In a robot's forearm, an 80 mm square servo motor drives the elbow reducer through a long pinion. We need the adapter between motor and casting. It also closes the cable room behind it.

Take the casting's seat face as datum, outward positive. The casting has a 146 mm bore from the seat to its mouth at +23, and four M5 threads on a 128 circle. A collar of radius 33 to 42 ends level with the seat. An O-ring in its face, 78 outside, must be pressed flat to keep cables and water from the pinion.

The motor's face stands at +8. It has a 70 × 3 spigot and four 6.6 mm holes on a 90 circle, in line with the M5 threads. The motor weighs 3.4 kg and sees 3.4 N m at peak. Two leads pass through a split grommet for a 20 mm hole, 56 mm from the axis, midway between screws. The pinion must run true to the bore. Make 600 a year.

The pinion's mesh depends on how well this piece centres the motor. I turn it from 6061-T6, with the rim at 145.98 mm, 0.02 under the bore. The 70 mm motor bore goes right through and is finished in the same clamping as the rim, so both share one axis.

The disc is 8 mm thick, which puts the motor's face at +8. Its flat back lies on the collar and presses the O-ring. The four M6 threads for the motor go through, which gives them the full 8 mm. They begin at radius 42, outside the O-ring, so they open no path to the pinion.

Four 5.5 mm holes take the casting's screws. The 20 mm grommet hole lies between them and clears the motor's side by 6 mm.

A 3 mm thick rim continues up the bore to the mouth at +23. Black paint finishes the visible surfaces.

The part in CadQuery (millimetres):

```python
"""Elbow motor plate."""

import cadquery as cq

CLEAR = {3: 3.4, 4: 4.5, 5: 5.5, 6: 6.6, 8: 9, 10: 11, 12: 13.5}
LEAD_IN = 0.5
PILOT = 0.02  # play of a spigot that centres a pinion in its reducer

MEDIUM_SPIGOT, MEDIUM_CIRCLE, MEDIUM_SCREW = 70, 90, 6
SMALL_BUSH = 20
BOSS_NEAR = -43
J3_MOTOR_Y, MOTOR_PLATE_D, MOTOR_PLATE_T, MOTOR_PLATE_CIRCLE, MOTOR_PLATE_BUSH = -28, 146, 8, 128, 56

PLATE_SEAT_Y = J3_MOTOR_Y + MOTOR_PLATE_T
PLATE_RIM_H = PLATE_SEAT_Y - BOSS_NEAR


def chamfered(d, z0, z1, c=LEAD_IN):
    """The outside of a plain round, as (radius, height) points."""
    return [(d / 2 - c, z0), (d / 2, z0 + c), (d / 2, z1 - c), (d / 2 - c, z1)]


MOTOR_PLATE_OUTSIDE = chamfered(MOTOR_PLATE_D - PILOT, 0, PLATE_RIM_H)

rim_r = (MOTOR_PLATE_D - 6) / 2
spigot_r = MEDIUM_SPIGOT / 2
MOTOR_PLATE_SEAT = [
    (rim_r + LEAD_IN, PLATE_RIM_H),
    (rim_r, PLATE_RIM_H - LEAD_IN),
    (rim_r, MOTOR_PLATE_T),
    (spigot_r + LEAD_IN, MOTOR_PLATE_T),
    (spigot_r, MOTOR_PLATE_T - LEAD_IN),
    (spigot_r, 0),
]

plate = (
    cq.Workplane("XZ")
    .polyline(MOTOR_PLATE_OUTSIDE + MOTOR_PLATE_SEAT)
    .close()
    .revolve(360, (0, 0, 0), (0, 1, 0))
    .copyWorkplane(cq.Workplane("XY", origin=(0, 0, MOTOR_PLATE_T)))
    .polarArray(MOTOR_PLATE_CIRCLE / 2, 45, 360, 4)
    .hole(CLEAR[5])
    .polarArray(MEDIUM_CIRCLE / 2, 45, 360, 4)
    .hole(MEDIUM_SCREW)
    .pushPoints([(MOTOR_PLATE_BUSH, 0)])
    .hole(SMALL_BUSH)
)

result = plate
```
